- Holds the motor at the tail of a foam flying wing and carries its speed controller, so that both come off together with a screwdriver.
- Datum: x aft from the nose, z up from the chord plane, y from the centreline, in mm.
- A plywood plate takes thrust at x 207; the mount bears on its rear face, where 6.4 mm holes take the heads of the motor's screws.
- Motor: axis at z 4, base 25.6 across, four M3 threads on a cross of 16 and 19, turned 45 degrees.
- The belly offers a flat at z -14, 33 wide, with M2.5 threads at x 129, y 0 and x 197, y ±9. A trough in it, 24.4 wide from x 133.5 to 185 and up to z -1, takes the controller.
- Controller: 45 x 24 x 8, on top at x 157.5; it needs air.
- Three motor leads pass through on the centreline, below z -5.
- Thrust 8 N forward, torque 0.11 N m, scrapes on landing. 5,000 a year.

An upright for the motor and a foot for the controller make an L, so one blank with one bend does it, with no casting tool. The sheet is 2 mm aluminium 5052, which bends at a 2 mm inside radius without cracking. It is tumbled and anodised black against wet grass.

The weakest place is beside the rear screws, where their holes and the 7 mm slot for the leads leave about 15 mm of width. If the plywood took nothing, 8 N at 19 mm would give 152 N mm over 10 mm³, or 15 MPa. The alloy yields near 190, so there is plenty left for landing knocks.

The foot is 25 mm wide to carry the 24 mm controller, and its front end is round. Gills and windows in it let air reach the electrics from below. The upright is rounded to 15.5 mm about the motor's axis, with a 7 mm opening for the shaft's end and 3.4 mm holes for the screws.

CAD program (CadQuery, mm):

```python
"""Motor mount."""

import math

import cadquery as cq

MOTOR_Z = 4
FIREWALL_X = 205
KEEL_Z = -14
LEAD_NOTCH_W = 7
LEAD_NOTCH_Z = -5
FIREWALL_T = 2
MOUNT_T, MOUNT_BEND_R, MOUNT_X, MOUNT_W, MOUNT_FACE_R = 2, 2, 124, 25, 15.5
MOUNT_SCREWS = [(129, 0), (197, -9), (197, 9)]
MOUNT_CLEAR = 3
MOUNT_GILLS, MOUNT_GILL_X, MOUNT_GILL = 4, 183, (10, 2, 4.4)  # length, width, pitch
MOUNT_WINDOW = [(158, 2), (163, 7), (173, 7), (173, 4.5), (167, 4.5), (165, 2)]
MOUNT_ARROW = [(137, 0), (150, -4.5), (150, 4.5)]
MOTOR_X = FIREWALL_X + FIREWALL_T + MOUNT_T
MOTOR_PITCH = (16, 19)
MOTOR_CLEAR = 3.4
MOTOR_OPENING = 7


def tongue(plane, x0, x1, width):
    """A strip along x whose front end is round."""
    return (
        plane.moveTo(x0 + width / 2, width / 2)
        .threePointArc((x0, 0), (x0 + width / 2, -width / 2))
        .lineTo(x1, -width / 2)
        .lineTo(x1, width / 2)
        .close()
    )


MOTOR_HOLES = [
    (
        MOTOR_PITCH[k % 2] / 2 * math.cos(math.radians(45 + 90 * k)),
        MOTOR_PITCH[k % 2] / 2 * math.sin(math.radians(45 + 90 * k)),
    )
    for k in range(4)
]


def mount_face():
    """The upright of the mount, about the motor's axis, down to the start of its bend."""
    low = KEEL_Z + MOUNT_BEND_R - MOTOR_Z
    return (
        cq.Workplane("YZ", origin=(MOTOR_X - MOUNT_T, 0, MOTOR_Z))
        .circle(MOUNT_FACE_R)
        .extrude(MOUNT_T)
        .pushPoints([(0, low / 2)])
        .rect(MOUNT_W, -low)
        .extrude(MOUNT_T)
        .pushPoints([(0, 0)])
        .circle(MOTOR_OPENING / 2)
        .cutBlind(MOUNT_T)
        .pushPoints(MOTOR_HOLES)
        .circle(MOTOR_CLEAR / 2)
        .cutBlind(MOUNT_T)
        .pushPoints([(0, low - 1)])
        .slot2D(2 * (LEAD_NOTCH_Z - MOTOR_Z - low + 1), LEAD_NOTCH_W, 90)
        .cutBlind(MOUNT_T)
    )


def mount_foot():
    """The foot of the mount, as far as the start of its bend."""
    end = MOTOR_X - MOUNT_T - MOUNT_BEND_R
    base = cq.Workplane("XY", origin=(0, 0, KEEL_Z - MOUNT_T))
    gills = [(MOUNT_GILL_X, (i - (MOUNT_GILLS - 1) / 2) * MOUNT_GILL[2]) for i in range(MOUNT_GILLS)]
    foot = (
        tongue(base, MOUNT_X, end, MOUNT_W)
        .extrude(MOUNT_T)
        .pushPoints(MOUNT_SCREWS)
        .circle(MOUNT_CLEAR / 2)
        .cutBlind(MOUNT_T)
        .pushPoints(gills)
        .slot2D(*MOUNT_GILL[:2])
        .cutBlind(MOUNT_T)
        .pushPoints([(end + 1, 0)])
        .slot2D(2 * (end + 1 - MOUNT_SCREWS[1][0]), LEAD_NOTCH_W)
        .cutBlind(MOUNT_T)
    )
    for points in (MOUNT_WINDOW, [(x, -y) for x, y in MOUNT_WINDOW], MOUNT_ARROW):
        foot = foot.cut(
            cq.Workplane("XY", origin=(0, 0, KEEL_Z - MOUNT_T))
            .polyline(points)
            .close()
            .extrude(MOUNT_T)
            .edges("|Z")
            .fillet(0.8)
        )
    return foot


def mount_bend():
    """The bend between foot and upright, on both sides of the lead notch."""
    outer, inner = MOUNT_BEND_R + MOUNT_T, MOUNT_BEND_R
    c = math.sqrt(0.5)
    return (
        cq.Workplane("XZ", origin=(MOTOR_X - outer, 0, KEEL_Z + MOUNT_BEND_R))
        .workplane(offset=LEAD_NOTCH_W / 2)
        .moveTo(0, -outer)
        .threePointArc((outer * c, -outer * c), (outer, 0))
        .lineTo(inner, 0)
        .threePointArc((inner * c, -inner * c), (0, -inner))
        .close()
        .extrude((MOUNT_W - LEAD_NOTCH_W) / 2)
        .mirror("XZ", union=True)
    )


result = mount_foot().union(mount_bend()).union(mount_face()).clean()
```
